Two of these parts join a gripper's top plate to the two long beams that carry its suction cups. One lies at each end of the plate.

Datum: the gripper's axis; y is along the part.
1. The plate's underside is above. It has holes for M8 screws over the part at y = ±50 and ±135.
2. The long beams cross below at y = ±135. They are 40 mm wide, with 8 mm slots for M8 nuts in their top faces.
3. An air manifold, 35 mm high, hangs under the plate between the two parts and must not touch anything below. It is 30 mm wide along y, and centred. Its six 8 mm air tubes run out over the long beams to the cups; there they and their elbows reach 37.5 mm below the plate.
4. The cups lift a 65 kg carton at 3 m/s² upward. They hang from the long beams on brackets, at y = ±170.
5. It should add little weight, and a shop must be able to replace it from stock.

The yearly need is 400.

Mostly this part is a distance piece: it has to hold the beams more than 37.5 mm below the plate, so that the air tubes and their elbows pass over them. Standard 40 mm slotted profile does that with 2.5 mm to spare, is light, and can be bought anywhere. The manifold itself hangs between the beams, 100 mm from either. I saw it 310 long, so its ends are flush with the beams' outer faces.

At y = ±135 an 8.1 mm hole goes through from top to bottom, along the slots. A long M8 screw passes plate and profile there and pulls the beam below straight up. The carton's 833 N is thus shared by four screws in tension, about 210 N each. But the cups hang 35 mm to one side of the screws, and the beam prises against the profile 18 mm to the other, so each screw is pulled with 210 × (35 + 18) / 18, about 620 N. That is little for an M8 screw, and it hardly bends the profile, which lies against the plate.

At ±50 the profile's own top slot takes nuts for two short screws from the plate. They hold it while the long beams are off.

The model, in CadQuery:

```python
"""Cross beam. It is drawn along x, which is y on the gripper; the origin is the middle of the profile, and z is up."""

import cadquery as cq

PROFILE = 40
PROFILE_CORE = 6.8
CROSS_HOLE = 8.1
BEAM_Y = 135
CROSS_L = 310


def profile_points():
    """A 40 x 40 aluminium profile with four 8 mm slots."""
    half = PROFILE / 2
    slot = [(4.1, half), (4.1, 16), (10, 16), (10, 13.5), (4.5, 8)]
    side = [(half, half - 2), (half - 2, half), *slot, *[(-x, y) for x, y in slot[::-1]]]
    turns = [(1, 0), (0, 1), (-1, 0), (0, -1)]
    return [(c * x - s * y, s * x + c * y) for c, s in turns for x, y in side]


def profile(length):
    return (
        cq.Workplane("YZ")
        .circle(PROFILE_CORE / 2)
        .polyline(profile_points())
        .close()
        .extrude(length / 2, both=True)
    )


def make_cross_beam():
    return (
        profile(CROSS_L)
        .copyWorkplane(cq.Workplane("XY", origin=(0, 0, PROFILE / 2)))
        .pushPoints([(j * BEAM_Y, 0) for j in (-1, 1)])
        .hole(CROSS_HOLE)
    )


result = make_cross_beam()
```
